Six M6 × 16 button-head screws on a 48 mm circle clamp the aluminium wheel of a delivery robot to its axle flange, and their heads, 10.5 mm across and 3.3 mm high, need a common seat on the wheel's web. That web lies 8 mm deep in a rim of 140 mm bore and is 6 mm thick, with the flange's threads directly behind it; an axle pilot 30 mm in diameter ends 1 mm below the web's outer face. Nothing may stand out of the rim, the joint passes 30 N m, and 400 are needed a year.

A flat ring does this, so it is laser-cut from 5052-H32 sheet and black anodised. The robot's parts list has the ring painted black, and that must change: some 0.07 mm of powder coat under the heads and as much against the web would creep, and the screws, which stretch by only about 0.03 mm when tightened, would lose their grip on the wheel.

Thickness follows from the screw. With 3 mm of ring and 6 mm of web, a 16 mm screw has 7 mm of thread left for the flange, more than its own diameter. Ring and heads together take 6.3 mm of the 8 mm recess, so the heads stay 1.7 mm below the rim's edge.

The outside diameter is 134 mm, which covers the web and leaves 3 mm all round to the rim, so the ring drops in freely. Six 6.6 mm holes match the screws. The 16 mm bore is smaller than the axle's pilot, and the ring therefore covers the pilot joint as well.

CAD program (OpenSCAD, mm):

```openscad
// Wheel ring.

$fn = 180;

WHEEL_PCD = 48;
WHEEL_SCREWS = 6;
RING_D = 134;
RING_BORE = 16;
RING_T = 3;
CLEARANCE_M6 = 6.6;
eps = 0.01;

module bolt_circle(diameter, count, start = 0) {
    for (k = [0 : count - 1])
        rotate([0, 0, start + 360 * k / count])
            translate([diameter / 2, 0, 0])
                children();
}

module hole(diameter, height) {
    translate([0, 0, -eps])
        cylinder(d = diameter, h = height + 2 * eps);
}

module ring(outside, bore, height) {
    difference() {
        cylinder(d = outside, h = height);
        hole(bore, height);
    }
}

difference() {
    ring(RING_D, RING_BORE, RING_T);
    bolt_circle(WHEEL_PCD, WHEEL_SCREWS)
        hole(CLEARANCE_M6, RING_T);
}
```
